Each of a lift's three ball screws is turned by one of these gears, which also passes the screw's load down to its bearing: 5.3 kN of thrust and 4.7 N m while lifting, and up to 9 kN and 7 N m at a standstill, when the robot brakes. Taking the bearing's top face as zero, the inner ring measures 15 to 23.5 mm across, a fixed cap with a 30 mm bore surrounds the shaft up to 6 mm, and its screw tips reach 7 mm. The screw's 15 mm journal holds a 5 x 5 x 16 key from 2 to 18 mm and ends at a 20 mm shoulder at 20 mm. The driving gear, module 2 with 108 teeth at 20 degrees, lies between 10 and 20 mm with its axis 148 mm away. Yearly need: 300, running in grease.

At module 2, a 148 mm centre distance leaves 40 teeth for this gear, with a tip diameter of 84 mm.

The gear fills the 20 mm between bearing and shoulder, so it is a strut as well. A 23 mm hub stands on the inner ring only and clears the cap's bore by 3.5 mm. Thrust presses the hub with 9 kN / 227 mm² = 40 MPa, and the narrow ring under the shoulder with about 80 MPa. That calls for steel, and C45 has ample strength.

The toothed disc starts at 10 mm, 3 mm above the screw tips. The keyway leaves only 1.4 mm of hub wall at its corners, so I count only on the key inside the disc for the torque. Less its round end that is 5.5 mm: 933 N on about 13 mm², or some 70 MPa.

Turning, broaching and hobbing follow in that order.

The model, in CadQuery:

```python
"""Screw gear. The bearing's top face, zero in the brief, is at z = 32 here."""

from math import acos, cos, pi, radians, sin, tan
import cadquery as cq

MODULE = 2
SCREW_TEETH = 40
BACKLASH = 0.2
GEAR_Z, GEAR_W = 42, 10  # the toothed disc's lower face, and its width
JACK_H = 32
HUB_D = 23
BORE_D, BORE_CHAMFER = 15, 0.3
SCREW_KEYWAY = (5, 9.8)


def toothed(teeth, z):
    """The outline of a spur gear with 20 degree involute flanks and a tooth on +x."""
    pitch_r, pressure = MODULE * teeth / 2, radians(20)
    base, tip, root = pitch_r * cos(pressure), pitch_r + MODULE, pitch_r - 1.25 * MODULE

    def flank(tooth, side):
        for k in range(6):
            r = root + (tip - root) * k / 5
            roll = acos(min(base / r, 1))
            a = 2 * pi * tooth / teeth + side * ((pi * MODULE / 2 - BACKLASH) / (2 * pitch_r) + tan(pressure) - pressure - tan(roll) + roll)
            yield r * cos(a), r * sin(a)

    sketch = cq.Workplane("XY", origin=(0, 0, z))
    for tooth in range(teeth):
        rising, falling = list(flank(tooth, -1)), list(flank(tooth, 1))[::-1]
        sketch = sketch.lineTo(*rising[0]) if tooth else sketch.moveTo(*rising[0])
        sketch = (
            sketch.spline(rising[1:], includeCurrent=True)
            .lineTo(*falling[0])
            .spline(falling[1:], includeCurrent=True)
        )
    return sketch.close()


def hub_gear(teeth, keyway):
    hub = cq.Workplane("XY", origin=(0, 0, JACK_H)).circle(HUB_D / 2).extrude(GEAR_Z - JACK_H)
    slot = cq.Workplane("XY").box(keyway[1], keyway[0], 200, centered=(False, True, True))
    return (
        toothed(teeth, GEAR_Z)
        .extrude(GEAR_W)
        .union(hub)
        .faces(">Z")
        .workplane(origin=(0, 0, 0))
        .hole(BORE_D)
        .edges("%CIRCLE")
        .edges(cq.selectors.RadiusNthSelector(0))
        .chamfer(BORE_CHAMFER)
        .cut(slot)
    )


result = hub_gear(SCREW_TEETH, SCREW_KEYWAY)
```
